Between the elbow and the wrist of a picking robot's arm runs a straight hollow link, 20 a year. It stands in two facing sockets with 80.3 mm bores, each 16 mm deep, whose floors are 220 mm apart; adhesive fills the gap. In each socket, 6 mm from its floor, three 3 mm pins come in radially at 0°, 120° and 240°, in line at both ends, to set the two joints' angle and to hold if the adhesive lets go. A 5 mm cable passes through the middle. The worst load is 80 N m of bending at the elbow end together with 45 N m of twist, and every gram here is carried by the shoulder. Damp air.

A link that is light and stiff in bending and twist wants its material far from the axis. The sockets allow 80 mm, so I take 6061 tube of 80 x 2 mm. That leaves a 0.15 mm gap a side, right for a bonded joint.

Stress is low. The section modulus is 9,300 mm³, so 80 N m gives 8.6 MPa, and the twist adds 2.4 MPa of shear. I keep the 2 mm wall for the pins. If the bond fails, 45 N m on a 40 mm radius puts 375 N on each of three pins, round the tube. The bending puts on more: the tube tilts on its rim, and a pin on the far side, 80 mm away, holds the 80 N m with up to 1,000 N along the tube. Together that is 1,070 N, or 178 MPa on the edge of its hole, and 6061-T6 yields at 240 MPa.

The tube is sawn, and its ends are turned square to 220 mm so that it stands on both socket floors. Six holes of 3.1 mm follow, three at each end and 6 mm from it, two pin diameters. They are 0.1 mm over the pins, so the pins enter while the adhesive is still wet. The outside is painted between the sockets, and the bonded ends stay bare.

The part in build123d (millimetres):

```python
"""Forearm tube."""

import math
from types import SimpleNamespace
from typing import NamedTuple
from build123d import *

PITCH = {3: 0.5, 4: 0.7, 5: 0.8, 6: 1.0, 8: 1.25, 14: 2.0, 20: 1.5}
LEAD = 0.5  # lead-in chamfer
FIT, WIDE_FIT = 0.04, 0.1  # play of a pilot or a bonded seat, and of a spigot over 70 across
BEARINGS = {6700: (10, 12.4, 15, 4), 6702: (15, 17.8, 21, 4), 6804: (20, 23.8, 32, 7), 6805: (25, 28.8, 37, 7), 32005: (25, 37, 47, 15)}
FOREARM = 395
RUN_GAP, FLANGE_RIM = 0.5, 2.5  # between a housing and its output flange; the rim that the next link stops on
BAND_STRETCH = 0.021
CAST_WALL = 4.5
LARGE = SimpleNamespace(
    name="Large", barrel=120, port_d=118, blend=5, end=-65, port=78, collar=115, collar_len=12, spigot=104, spigot_bore=90,
    rim=44, rim_slope=20, cap_top=75, cap_slope=7, cap_round=14, cap_bevel=0, cap_taper=0, screw=4, screws=8, radial_len=12,
    tube=90, tube_wall=2.5, socket=19, tube_end_tip=94, tube_pin=16,
    gear=110, spline=85, flex=64, race=88, inner_pcd=76, outer_pcd=102, spline_len=12, roller_len=19, flex_flange=3,  # size 25 strain wave unit
    gear_screws=12, flange_screws=16, land=90, output_seal=8, brake_screw=12, pilot=32, wave_free=2.6,
    plate=5, web=10, gear_screw=35, flange_screw=30, hub=46, seal=35, bearing=6805, shaft_bore=17, nose=20, nose_seal=28,
    centre_tube=16, centre_bore=12, tube_bearing=6702, spacer=28, spacer_piece="Long spacer", board="Servo board", board_d=104, notch=(36, 28),  # the notch: from x, width
    stator=94, air_gap=57, rotor_seat=40, stator_from=-19, rotor_from=-15, brake=71, pocket_from=30, window=28, lead_at=(40, 225), lead_hole=7, motor_lead=5, trunk=7,
    watts=650, holds=2.0, rated=140, peak=180)
SMALL = SimpleNamespace(
    name="Small", barrel=88, port_d=86, blend=3.5, end=-49, port=58, collar=83, collar_len=10, spigot=75, spigot_bore=63,
    rim=48, rim_slope=0, cap_top=92, cap_slope=0, cap_round=0, cap_bevel=8, cap_taper=4, screw=3, screws=6, radial_len=10,
    tube=80, tube_wall=2, socket=18, tube_end_tip=83, tube_pin=6,
    gear=80, spline=60, flex=44, race=64, inner_pcd=54, outer_pcd=74, spline_len=9, roller_len=15, flex_flange=2.5,  # size 17 strain wave unit
    gear_screws=12, flange_screws=12, land=65, output_seal=6, brake_screw=10, pilot=27, wave_free=2.0,
    plate=4, web=9, gear_screw=30, flange_screw=25, hub=38, seal=28, bearing=6804, shaft_bore=13, nose=16, nose_seal=24,
    centre_tube=12, centre_bore=7, tube_bearing=6700, spacer=38, spacer_piece="Wrist spacer", board="Wrist board", board_d=74, notch=(28, 22),
    stator=68, air_gap=42, rotor_seat=30, stator_from=-13, rotor_from=-8, brake=50, pocket_from=22, window=24, lead_at=(28.5, 14), lead_hole=5, motor_lead=3, trunk=5,
    watts=150, holds=0.7, rated=24, peak=45)
WALL_TO = 20
SEAL_WIDTH = 4
ENCODER_GAP = 1.3
SLEEVE_WALL = 1  # of the sleeve that the output's ring stands on
SHORT_SPACER = 10
BOARD_THICK = 1.6
LARGE.plugs = {"in": (-1, 40), "out": (-1, -40), "signals": (0, 26), "wrist": (26, -6), "motor": (-32, 21), "brake": (27, 12)}
SMALL.plugs = {"in": (-21.5, -15), "out": (-2.5, -26), "motor": (-15, 22), "brake": (23, -18)}
for size in (LARGE, SMALL):
    size.face = size.end - RUN_GAP  # circular spline on the output flange
    size.mouth = size.face - FLANGE_RIM  # where the next link begins
    size.roller = size.face + size.spline_len
    size.flex_z = size.roller + size.roller_len + 1
    size.plate_z = size.flex_z + size.flex_flange
    size.seat = size.plate_z + size.plate
    size.journal, size.ring, size.bearing_d, size.bearing_w = BEARINGS[size.bearing]
    size.front_bearing = size.seat - 2
    size.room = size.barrel - 2 * CAST_WALL
    size.bearing_seat = size.bearing_d + FIT
    size.board_z = WALL_TO + size.spacer
    size.board_top = size.board_z + BOARD_THICK
    size.cable_plate_z = size.board_top + SHORT_SPACER
    size.shaft_end = size.board_z - 3
    size.tube_seat, _, size.tube_bearing_d, size.tube_bearing_w = BEARINGS[size.tube_bearing]
    size.tube_bearing_z = size.shaft_end - size.tube_bearing_w - LEAD
    size.sleeve_z = size.tube_bearing_z + size.tube_bearing_w
    size.output_ring_z = size.board_top + ENCODER_GAP
    size.eye = size.tube_seat + 2 * SLEEVE_WALL + 1  # where the sleeve passes the motor's ring and the board
    size.nose_floor = size.face - SEAL_WIDTH - LEAD
    size.band_bore = round(size.collar * (1 - BAND_STRETCH), 1)
TUBE_GLUE = 0.15  # gap round a bonded tube
TUBE_PIN, TUBE_PIN_Z = 3, 6  # three pins clock and secure each end of a tube
ELBOW_REACH = 108


class Bore(NamedTuple):
    """A hole from "at" along "way". Tapped holes stand at the thread's diameter."""
    at: tuple
    way: tuple
    d: float
    depth: float
    tapped: bool = False
    blind: bool = False
    sink: float = 0
    reamed: bool = False
    fine: float = 0

    @property
    def pitch(self):
        return (self.fine or PITCH[self.d]) if self.tapped else 0

    @property
    def drilled(self):
        """Diameter and depth of the drill."""
        if not self.tapped:
            return self.d, self.depth
        return round(self.d - self.pitch + 0.01, 1), self.depth + 3 * self.pitch * self.blind


def polar(r, angle, z=0):
    return (r * math.cos(math.radians(angle)), r * math.sin(math.radians(angle)), z)


def broken(points):
    """An outline whose corners (a, b, chamfer) are broken."""
    out = []
    for k, (a, b, *size) in enumerate(points):
        for near in (points[k - 1], points[(k + 1) % len(points)]) if size else ():
            share = size[0] / math.dist((a, b), near[:2])
            out.append((a + (near[0] - a) * share, b + (near[1] - b) * share))
        if not size:
            out.append((a, b))
    return out


def outline(points, plane=Plane.XY):
    """A face through points that run anticlockwise or clockwise; it looks along the plane's normal."""
    points = broken(points)
    if sum(a[0] * b[1] - b[0] * a[1] for a, b in zip(points, points[1:] + points[:1])) < 0:
        points = points[::-1]
    return Face(Wire.make_polygon([plane.from_local_coords(p) for p in points]))


def half_section(points):
    """A turned piece's section (radius, z)."""
    return outline(points, Plane.XZ)


def drills(holes):
    """What the drills, taps and countersinks take out."""
    tools = []
    for hole in holes:
        core, depth = hole.drilled
        mouth = [(hole.sink / 2 + 0.5, -0.5), (hole.d / 2, (hole.sink - hole.d) / 2)] if hole.sink else [(hole.d / 2, -0.5 * (not hole.blind))]
        step = [(core / 2, hole.depth), (core / 2, depth)] if hole.tapped and hole.blind else []
        tip = depth + 0.3 * core * hole.blind
        section = half_section([(0, mouth[0][1]), *mouth, (hole.d / 2, hole.depth), *step, (0, tip)])
        tools.append(Solid.revolve(section, 360, Axis.Z).moved(Location(Plane(hole.at, z_dir=hole.way))))
    return tools


def drill(holes):
    add(drills(holes), mode=Mode.SUBTRACT)


def tube_end_section(j):
    spigot, tip, top, socket = (j.spigot - WIDE_FIT) / 2, 0.5 - j.collar_len, FLANGE_RIM + j.socket, j.tube / 2 + TUBE_GLUE
    floor = FLANGE_RIM + 2 if j.tube > j.spigot else 0
    bore = min(j.spigot_bore / 2, j.tube / 2 - j.tube_wall)
    return [(bore, tip, LEAD), (spigot, tip, LEAD), (spigot, 0), (j.collar / 2, 0), (j.collar / 2, FLANGE_RIM + RUN_GAP), (j.port_d / 2, FLANGE_RIM + RUN_GAP), (j.port_d / 2, FLANGE_RIM + 5),
            (j.tube_end_tip / 2, top), (socket, top, LEAD), (socket, floor), (bore, floor)]


def tube_floor(j):
    return tube_end_section(j)[-1][1]


def tube_pin_spots(d, z):
    return [(polar(d / 2, angle, z), polar(-1, angle)) for angle in (0, 120, 240)]


FOREARM_TUBE = FOREARM - ELBOW_REACH - SMALL.port - 2 * tube_floor(SMALL)


def plain_tube(d, wall, length):
    with BuildPart() as tube:
        with BuildSketch():
            Circle(d / 2)
            Circle(d / 2 - wall, mode=Mode.SUBTRACT)
        extrude(amount=length)
    return tube.part


def arm_tube_holes(j, length):
    return [Bore(at, way, TUBE_PIN + 0.1, j.tube_wall + 0.5) for z in (TUBE_PIN_Z, length - TUBE_PIN_Z) for at, way in tube_pin_spots(j.tube, z)]


j = SMALL
length = FOREARM_TUBE

with BuildPart() as tube:
    add(plain_tube(j.tube, j.tube_wall, length))
    drill(arm_tube_holes(j, length))

result = tube.part
```
